This bracket holds the end of an 8 mm lift column in the corner between a 5 mm wall (y = 0) and a 5 mm deck (z = 0), and lies on the -y side of the wall. The column stands at x 0, y -13 and ends 2 mm off the deck; M3 screws hold it to the wall at x 13, z 13 and to the deck at x 12, y -22. The same piece is also used turned over at the head of another column, where a turning 8 mm screw passes at x 0, y -34. A moving block, whose near side runs 2.5 mm from the wall, must stop 17 mm off the deck with up to 120 N. Forty are needed a year.

One piece has to tie wall, deck and column together and act as the lift's stop. I print it in PETG with its base on the bed, so the column's socket stands upright and comes out round.

The base is 5 mm thick and the wall tab 4 mm. The tab is 17 mm high: its end is the stop, and the block overlaps it by 1.5 mm. An 8 mm high rim stiffens the base's long edge.

The column sits in an 8.2 mm socket inside a 14 mm boss. The socket has a 2 mm floor and is 8 mm deep, with a chamfered mouth. A slip fit suits a printed bore, since the brackets at both ends trap the rod.

A 10 mm hole clears the turning screw by 1 mm all round. Hexagon pockets 1.6 mm deep at both M3 holes keep nuts from turning where no spanner reaches. At the column's foot, the pocket over the deck takes a screw's head instead.

The model, in FreeCAD:

```python
"""Mirrored bracket."""

import math

import FreeCAD as App
import Part
from FreeCAD import Vector

M3_CLEAR = 3.6
PRINT_PLAY = 0.3
SLIP = 0.2
LEAD_IN = 0.5
M3_FLATS = 5.5
NUT_POCKET = 1.6
SHEET = 5
HALF = 185
INNER = HALF - SHEET
SHAFT_HOLE = 10
COLUMN_Y, ROD_D, COLUMN_FLOOR = 167, 8, 2
SCREW_Y = -146
BRACKET_BASE, BRACKET_TAB, BRACKET_HEIGHT, BRACKET_WALL_SCREW, BRACKET_DECK_SCREW = 5, 4, 17, (13, 13), (12, 22)
BRACKET_RIM, BRACKET_SLIT = (2.5, 8), 1.5
X, Y, Z = Vector(1, 0, 0), Vector(0, 1, 0), Vector(0, 0, 1)


def place(point, axis=Z):
    """A place whose own z runs along axis and whose own x runs along X."""
    return App.Placement(Vector(*point), App.Rotation(X, axis.cross(X), axis))


def prism(points, along):
    points = [Vector(*point) for point in points]
    return Part.Face(Part.makePolygon(points + points[:1])).extrude(along)


def hexagon(flats):
    radius = flats / 2 / math.cos(math.radians(30))
    corners = [Vector(radius * math.cos(math.radians(a)), radius * math.sin(math.radians(a)), 0) for a in range(0, 360, 60)]
    return Part.Face(Part.makePolygon(corners + corners[:1]))


def nut_pocket():
    """Takes an M3 nut, under a face at z = 0."""
    return hexagon(M3_FLATS + PRINT_PLAY).extrude(Z * -NUT_POCKET)


def lead_in(diameter):
    """The chamfer at the mouth of a bore that runs along +z."""
    return Part.makeCone(diameter / 2 + LEAD_IN, diameter / 2 - LEAD_IN, 2 * LEAD_IN)


def make_column_bracket():
    """The wall is at y = 0 and the deck at z = 0."""
    rod, screw = INNER - COLUMN_Y, INNER + SCREW_Y
    base = prism(
        [(-10, 0), (18, 0), (18, 26), (5, screw + 8), (-5, screw + 8), (-13, screw - 2), (-13, 12)],
        Z * BRACKET_BASE,
    )
    tab = prism(
        [(-10, 0, 0), (18, 0, 0), (18, 0, BRACKET_HEIGHT), (-7, 0, BRACKET_HEIGHT), (-10, 0, BRACKET_HEIGHT - 3)],
        Y * BRACKET_TAB,
    )
    # rim along the front edge
    rim = BRACKET_RIM[0]
    edge = prism(
        [(-10, 0), (rim - 10, 0), (rim - 13, 12), (rim - 13, screw - 8), (-13, screw - 6), (-13, 12)],
        Z * BRACKET_RIM[1],
    )
    boss = Part.makeCylinder(7, 2 * BRACKET_BASE, Vector(0, rod, 0))
    bracket = base.multiFuse([tab, edge, boss]).removeSplitter()

    cuts = [
        Part.makeBox(BRACKET_SLIT, ROD_D, BRACKET_BASE, Vector(-BRACKET_SLIT / 2, rod, BRACKET_BASE)),
        Part.makeCylinder((ROD_D + SLIP) / 2, BRACKET_HEIGHT, Vector(0, rod, COLUMN_FLOOR)),
        lead_in(ROD_D + SLIP).transformed(place((0, rod, 2 * BRACKET_BASE), -Z).toMatrix()),
        Part.makeCylinder(SHAFT_HOLE / 2, 4 * BRACKET_BASE, Vector(0, screw, -2 * BRACKET_BASE)),
    ]
    for spot in (
        place((*BRACKET_DECK_SCREW, BRACKET_BASE)),
        place((BRACKET_WALL_SCREW[0], BRACKET_TAB, BRACKET_WALL_SCREW[1]), Y),
    ):
        hole = Part.makeCylinder(M3_CLEAR / 2, BRACKET_BASE, Vector(0, 0, -BRACKET_BASE))
        cuts += [hole.transformed(spot.toMatrix()), nut_pocket().transformed(spot.toMatrix())]
    for cut in cuts:
        bracket = bracket.cut(cut)
    return bracket.removeSplitter()


result = make_column_bracket().mirror(Vector(0, 0, 0), Y)
Part.show(result)
```
